Rear half of a cargo drone's roof. It comes off at every battery change. Datum: aircraft centre, y to the nose, z = 0 at the waist.

- Front edge: y = −107, under a cross band.
- Roof: up to z = 160. A 35° chamfer passes through x = ±247, z = 115.
- Side shells take over outside x = ±247 from the front edge to y = −616; their edge then slants out to x = ±347 at y = −738.
- Behind that, the rim ends at z = 0.75 in a grooved rubber seal, 1.5 mm above the lower shell: half-width about 283, narrowing to 277 at y = −1,075, then to 210 at the tail, y = −1,160.
- Fixing points for 5 mm studs: on the chamfer at x = ±217, y = −134, −404 and −846; on the tail at x = ±140, z = 13. Those at y = −846 and on the tail sit on aluminium; the other four sit on the side shells' 1.2 mm flange, which runs in under the chamfer and has aluminium behind it.
- Beneath: equipment up to z = 121, and aluminium bulkheads at y = −418 and −860 up to z = 142.
- Load: about 20 N a fixing at touchdown.
- Rain, sun; 30 K either side of fitting temperature.
- 60 a year.

A metre-long shell that is handled daily and made 60 times a year suits one forming tool and a router, not an injection mould. ASA stands sun and rain, and forms well.

The wall is 1.4 mm. Loads are small, so the stiffness comes from the shape: a gently falling roof, two 35° chamfers and a faceted tail, with edges rounded to 56, 14 or 7 mm. The sides lean in by 3°, the tail by 8° and its corners by 15°, so the shell lifts off its form.

The router then cuts the rim, the front edge and the openings for the side shells, whose inner corners have a 9 mm radius against cracks.

The eight holes are 6.6 mm for 5 mm studs. Along the chamfer the outermost holes are 712 mm apart, so ASA moves against aluminium by 712 × 0.00007 × 30 = 1.5 mm, just inside the 1.6 mm of play. The tail wall is held square to that movement and has to flex. A cover heated further by strong sun may bow.

The model, in build123d:

```python
"""Aft cover."""

from functools import cache
from math import copysign, cos, radians, sin, tan
from build123d import *

def polar(r, bearing, side=0):
    """A point r out along a bearing (clockwise from the nose), and side to the left of that line."""
    s, c = sin(radians(bearing)), cos(radians(bearing))
    return r * s - side * c, r * c + side * s


def across_y(half):
    """A whole outline from its right half."""
    return [*half, *[(-x, *rest) for x, *rest in half[::-1] if x]]


SKIN, DRAFT, SINK = 1.4, 3, 25  # wall; the forms run on below the rim by SINK
WAIST_Z = 0.75
WAIST_SCREW_Z = 13
WAIST_STUD_X = 140
SEAM_X, SEAM_Z, SLOPE = 247, 115, 35  # where the shoulders come out from under the covers' chamfer
TOP_Z = 160
CHEEK_R, CREASE_R, TAIL_R = 56, 14, 7
HULL = [(274, -1250), (287, -420, 500), (330, -100, 500), (330, 830, 300), (262, 985, 130), (0, 1037, 700)]
NOSE_RUN = 720  # the nose's chamfer lies this much further out than the sides'
TOP_FLAT, NOSE_DROP, TAIL_DROP = (-170, 540), (1200, 36), (-1700, 33)
TAIL_Y, TAIL_X, TAIL_LEAN, CORNER_TURN, CORNER_LEAN = -1160, 210, 8, 52, 15
BAND_Y = -106
HORN_CUT = [(SEAM_X, 610), (347, 690), (347, -738), (SEAM_X, -616)]  # the covers' openings for the shoulders
HORN_R = 9  # corners of the openings
JOINT = 1  # gap between panels
SKIN_SCREW_X = 217
SKIN_HOLE = 6.6
TAB_W = 24
BAND_SCREWS_Y = (BAND_Y + 28, BAND_Y - 28)
INNER_FORMER_Y, END_FORMER_Y = 418, 860
CUT = Mode.SUBTRACT


def outline(corners, inset=0):
    """A face through (x, y) or (x, y, corner radius), with every edge moved in by inset."""
    corners = list(corners)
    if sum(a[0] * b[1] - a[1] * b[0] for a, b in zip(corners, corners[1:] + corners[:1])) < 0:
        corners.reverse()
    points, radii = [], []
    for a, b, c in zip(corners[-1:] + corners, corners, corners[1:] + corners[:1]):
        u, v = (Vector(b[:2]) - Vector(a[:2])).normalized(), (Vector(c[:2]) - Vector(b[:2])).normalized()
        points.append(Vector(b[:2]) + Vector(0, 0, 1).cross(u + v) * inset / (1 + u.dot(v)))
        radii.append(b[2] - copysign(1, u.cross(v).Z) * inset if len(b) > 2 else 0)
    with BuildSketch(mode=Mode.PRIVATE) as sketch:
        Polygon(*points, align=None)
        for point, radius in zip(points, radii):
            if radius > 0:
                fillet(sketch.vertices().sort_by_distance(point)[0], radius)
    return sketch.sketch.face()


def bores(places, d, depth=None):
    """Holes along z of each place: both ways through, or depth down from it."""
    return [(p if isinstance(p, Location) else Pos(p)) * Solid.make_cylinder(d / 2, depth or 400, Plane((0, 0, -(depth or 200)))) for p in places]


def aim(at, way):
    return Plane(origin=at, z_dir=way).location


def roof_z(x, inset=0):
    return SEAM_Z - (x - SEAM_X) * tan(radians(SLOPE)) - inset / cos(radians(SLOPE))


def roof_x(z, inset=0):
    return SEAM_X + (roof_z(SEAM_X, inset) - z) / tan(radians(SLOPE))


def on_chamfer(x, y, inset=0, up=1):
    """The place on a chamfer of the hull, square to it and inset below the point of the skin at x, y."""
    way = Vector(copysign(sin(radians(SLOPE)), x), 0, up * cos(radians(SLOPE)))
    return aim(Vector(x, y, up * roof_z(abs(x))) - way * inset, way)


def drafted(corners, inset, height):
    foot = Pos(0, 0, -SINK) * outline(corners, inset / cos(radians(DRAFT)) - SINK * tan(radians(DRAFT)))
    return Solid.extrude_taper(foot, (0, 0, height + SINK), DRAFT)


FORMER_TABS_Y = [s * (y - TAB_W / 2 - 2) for y in (INNER_FORMER_Y, END_FORMER_Y) for s in (1, -1)]
AFT_SCREWS = [on_chamfer(s * SKIN_SCREW_X, y) for y in (*FORMER_TABS_Y[1::2], BAND_SCREWS_Y[1]) for s in (1, -1)]
SHOULDER_OPENINGS = [[(s * x, y, HORN_R * (x == SEAM_X)) for x, y in HORN_CUT] for s in (1, -1)]


@cache
def hull(inset, top):
    """The fuselage's upper or lower half, inset from its outside."""
    edge, z = roof_x(-SINK, inset), top - inset
    ridge = Pos(0, 0, -SINK) * outline(across_y([(edge, -1600), (edge, edge + NOSE_RUN, edge - roof_x(TOP_Z + 12))]))
    with BuildPart() as tail:
        Box(900, 2600, 420)
        for x, turn, lean in ((0, 0, TAIL_LEAN), (TAIL_X, CORNER_TURN, CORNER_LEAN), (-TAIL_X, -CORNER_TURN, CORNER_LEAN)):
            split(bisect_by=Plane((x, TAIL_Y, 0), z_dir=(*polar(1, 180 - turn), tan(radians(lean)))).offset(-inset), keep=Keep.BOTTOM)
        fillet([e for e in tail.edges() if abs(e.center().Z) < 5 and abs(e.center().X) < SEAM_X], CREASE_R - inset)
    with BuildPart() as half:
        extrude(ridge, amount=TOP_Z + 4 + SINK - inset, dir=(0, 0, 1), taper=90 - SLOPE)
        with BuildSketch(Plane.YZ):
            with BuildLine():
                nose, rear = [(y, z - drop * (top == TOP_Z)) for y, drop in (NOSE_DROP, TAIL_DROP)]
                if top == TOP_Z:
                    flat = Line((TOP_FLAT[0], z), (TOP_FLAT[1], z))
                    TangentArc(flat @ 1, nose, tangent=(1, 0))
                    TangentArc(flat @ 0, rear, tangent=(-1, 0))
                else:
                    Line(rear, nose)
                Polyline(nose, (nose[0], -2 * SINK), (rear[0], -2 * SINK), rear)
            make_face()
        extrude(amount=500, both=True, mode=Mode.INTERSECT)
        split(bisect_by=Plane.XZ.offset(1300), keep=Keep.BOTTOM)
        creases = [e for e in half.edges() if min((e @ 0).Z, (e @ 1).Z) > SEAM_Z and (abs((e @ 0.5).X) > 1 or (e @ 0.5).Y > END_FORMER_Y)]
        fillet(creases, CREASE_R - inset)
        add(drafted(across_y(HULL), inset, TOP_Z + 20), mode=Mode.INTERSECT)
        fillet([e for e in half.edges() if all(20 < (e @ k).Z < 120 for k in (0, 1)) and (e @ 0.5).Y > HULL[0][1] + 15], CHEEK_R - inset)
        add(tail.part, mode=Mode.INTERSECT)
        at_tail = [e for e in half.edges() if max((e @ 0).Y, (e @ 1).Y) < -1000 and (e @ 0.5).Z > 0]
        fillet([e for e in at_tail if (e @ 0.5).Z > 100 or abs((e @ 0.5).X) > SEAM_X], TAIL_R - inset)
    return half.part


def on_wall(x, y, outward, lean):
    """The place on the skin above the point x, y of the rim, with its x along the rim."""
    way = Vector(outward).normalized()
    normal = way * cos(radians(lean)) + Vector(0, 0, sin(radians(lean)))
    return Plane(Vector(x, y, WAIST_SCREW_Z) - way * WAIST_SCREW_Z * tan(radians(lean)), x_dir=Vector(0, 0, 1).cross(way), z_dir=normal).location


def on_nose(k, along):
    """On the straight of the rim that starts at a corner of the hull, on the right and on the left."""
    start, way = Vector(HULL[k][:2]), (Vector(HULL[k + 1][:2]) - Vector(HULL[k][:2])).normalized()
    return [on_wall(s * (start + way * along).X, (start + way * along).Y, (s * way.Y, -way.X), DRAFT) for s in (1, -1)]


WAIST_STUDS = {1: on_nose(4, 98), -1: [on_wall(s * WAIST_STUD_X, TAIL_Y, (0, -1), TAIL_LEAN) for s in (1, -1)]}


def cover_plan(y0, y1):
    """A length of the hull, less the shoulders' openings."""
    with BuildSketch(Plane.XY.offset(WAIST_Z), mode=Mode.PRIVATE) as plan:
        add(outline(across_y([(340, y0), (340, y1)])))
        add([outline(opening) for opening in SHOULDER_OPENINGS], mode=CUT)
    return plan.sketch


outer, inner = hull(0, TOP_Z), hull(SKIN, TOP_Z)
with BuildPart() as cover:
    add(outer)
    add(inner, mode=CUT)
    extrude(cover_plan(-1200, BAND_Y - JOINT), amount=200, dir=(0, 0, 1), mode=Mode.INTERSECT)
    add(bores([p * Pos(0, 0, 5) for p in AFT_SCREWS + WAIST_STUDS[-1]], SKIN_HOLE, 10), mode=CUT)

result = cover.part
```
